A barcode reader tells a rail-guided car where it is, by a tape on the side of the rail. Its bracket hangs on a flat upright wall of the car, on two M6 weld studs, one 50 mm above the other. The wall ends 25 mm below the lower stud, and the space under it is open to the rail. The reader sits on the bracket's outer face and looks back toward the rail through a 34 x 12 mm window, centred 70 mm below the lower stud. Its body is 48 mm wide and ends 82 mm below that stud. It has two M4 threads, 36 mm apart and 24 mm above the window's centre. The reader weighs 180 g and travels at 1 m/s in a dry, dusty hall. Steel flags beside the track pass 89 mm below the lower stud. 60 a year.

Wall, bracket and reader lie in parallel planes, so a flat plate does the job without a bend. I cut it by laser from 3 mm S235, which is ample for 180 g hung 70 below a stud.

The reader looks through the plate, so there is a 38 x 14 opening in front of the window. That leaves 2 mm at each end and 1 mm above and below.

The plate is 50 wide, just over the reader's 48, so it backs the whole body. It ends 83 below the lower stud, 1 past the reader and 6 above the passing flags. At the top it runs 15 beyond the upper stud.

The stud holes are 8 mm, because a weld stud has a small flange at its root that must not hold the plate off the wall. The reader's screws get 4.5 mm holes. The piece is short enough to be tumbled, and is zinc plated.

CAD program (build123d, mm):

```python
"""Reader bracket. y points up, and y = 0 lies 120 below the lower stud."""

from build123d import *

STUD_HOLE = {5: 7, 6: 8, 8: 10}  # clears a weld stud's flange
SENSOR_T = 3
READER_Z = 50
READER_SCREWS = 36
CLEAR = {3: 3.2, 4: 4.5, 5: 5.5, 6: 6.6, 8: 9, 10: 11, 12: 13.5, 16: 17.5}
READER_STUDS = (120, 170)

with BuildPart() as bracket:
    with BuildSketch():
        with Locations((0, READER_Z - 13)):
            RectangleRounded(50, READER_STUDS[1] + 15 - (READER_Z - 13), 4, align=(Align.CENTER, Align.MIN))
        with Locations((0, READER_Z)):
            RectangleRounded(38, 14, 3, mode=Mode.SUBTRACT)
        with Locations(*[(0, z) for z in READER_STUDS]):
            Circle(STUD_HOLE[6] / 2, mode=Mode.SUBTRACT)
        with Locations((0, READER_Z + 24)), GridLocations(READER_SCREWS, 0, 2, 1):
            Circle(CLEAR[4] / 2, mode=Mode.SUBTRACT)
    extrude(amount=SENSOR_T)

result = bracket.part
```
